Stray metal film must land on a removable shield under the roof of a vacuum coating chamber, which one operator takes out by the front door for blasting; 20 are needed a year. From the chamber's axis, four M5 studs on a 420 mm circle, at front, rear and both sides, hold it 5.5 mm below the roof; a lamp pan 278 mm across and a wafer holder 274 mm across hang on the axis, under a roof opening of 312 mm; and two sensors, 40 mm across, hang 225 mm to either side, 138 mm forward. On its way down it must pass curved side shields of 279.5 mm inside radius, whose thumb nuts reach in to 261 mm on either side, and then leave by a door opening 560 mm wide, 262 mm forward; lamp leads turn from wall to roof behind it, 45° to the right of the rear.

The shield should cover the roof, yet come out with lamps, holder and sensors still in place. So each opening is sized for what hangs through it: 312 mm in the middle clears the 278 mm pan by 17 mm all round, and two 44 mm holes clear the sensors by 2 mm.

The outline follows the way out. Its rear has a radius of 277 mm, 2.5 mm inside the side shields. The width of 520 mm passes their thumb nuts by 1 mm a side and the door opening by 20 mm. The front edge stops at 250 mm.

A round notch in the rear edge gives the lamp leads room to turn the corner. Four 6.5 mm holes slip easily over the M5 studs, and thumb nuts hold the sheet without tools.

Stainless 304 stands blasting and suits vacuum. At 1 mm thick the shield weighs about 1.3 kg, light enough for one person to hold overhead.

The part in build123d (millimetres):

```python
"""Roof liner."""

from functools import cache
from math import cos, radians, sin, tan
from build123d import *

UP = (0, 0, 1)
RIGHT = (1, 0, 0)
ORIGIN = (0, 0, 0)
CUT = Mode.SUBTRACT
RIM_R = 320
PORT_ANGLES = (45, 135)
LINER_R = 279.5
LINER_T = 1
ROOF_STUD_CIRCLE = 420
LEAD_NOTCH = 30
COLLAR_D = 322
COLLAR_WALL = 5
SENSORS = [(-225, -138), (225, -138)]
DECK_X = 260
DECK_YS = (-250, 224)


def at(x=0, y=0, z=0, way=UP, turn=0):
    """A place whose z points along way and, where way is level, whose y points up; then turned about its z."""
    across = Vector(UP).cross(Vector(way))
    return Location(Plane((x, y, z), x_dir=across if across.length > 1e-9 else RIGHT, z_dir=way)) * Rot(0, 0, turn)


def radial(r, angle, z=0, centre=(0, 0)):
    return (centre[0] + r * cos(radians(angle)), centre[1] + r * sin(radians(angle)), z)


def circle_of(n, d, z=0, start=0, centre=(0, 0)):
    """n points on a circle of diameter d."""
    return [radial(d / 2, start + 360 * k / n, z, centre) for k in range(n)]


def span(size, middle=0):
    return (middle - size / 2, middle + size / 2)


def oblong(xs, ys, r=0):
    return [(xs[0], ys[0], r), (xs[1], ys[0], r), (xs[1], ys[1], r), (xs[0], ys[1], r)]


def outline(corners):
    """A sketch through corners (x, y) or (x, y, radius)."""
    stations = []
    for k, corner in enumerate(corners):
        here, r = Vector(corner[:2]), corner[2] if len(corner) > 2 else 0
        back, on = ((Vector(other[:2]) - here).normalized() for other in (corners[k - 1], corners[(k + 1) % len(corners)]))
        half = radians(back.get_angle(on)) / 2
        stations.append([here + back * (r / tan(half)), here + (back + on).normalized() * (r / sin(half) - r), here + on * (r / tan(half))] if r else [here])
    with BuildSketch() as sketch:
        with BuildLine():
            for before, station in zip(stations[-1:] + stations, stations):
                if (station[0] - before[-1]).length > 1e-6:
                    Line(before[-1], station[0])
                if len(station) == 3:
                    ThreePointArc(*station)
        make_face()
    return sketch.sketch


def prism(corners, depth, place=Location(), mode=Mode.ADD):
    extrude(place * outline(corners), amount=depth, dir=Plane(place).z_dir, mode=mode)


def block(xs, ys, zs, mode=Mode.ADD, r=0):
    prism(oblong(xs, ys, r), abs(zs[1] - zs[0]), Pos(0, 0, min(zs)), mode)


def rod(d, starts, length, way=UP, mode=Mode.ADD):
    with Locations(*[at(*start, way) for start in (starts if isinstance(starts, list) else [starts])]):
        Cylinder(d / 2, length, align=(Align.CENTER, Align.CENTER, Align.MIN), mode=mode)


def drill(d, starts, depth, way=UP):
    rod(d, starts, depth, way, CUT)


@cache
def make_roof_liner():
    with BuildPart() as piece:
        rod(2 * LINER_R - 5, ORIGIN, LINER_T)
        block(span(2 * DECK_X), (0, RIM_R), (0, LINER_T), Mode.INTERSECT)
        prism([(-DECK_X, 0), (-DECK_X, DECK_YS[0], 5), (DECK_X, DECK_YS[0], 5), (DECK_X, 0)], LINER_T)
        drill(COLLAR_D - 2 * COLLAR_WALL, ORIGIN, LINER_T)
        drill(44, [(*p, 0) for p in SENSORS], LINER_T)
        drill(6.5, circle_of(4, ROOF_STUD_CIRCLE), LINER_T)
        drill(LEAD_NOTCH, radial(LINER_R, PORT_ANGLES[0]), LINER_T)
    return piece.part


result = make_roof_liner()
```
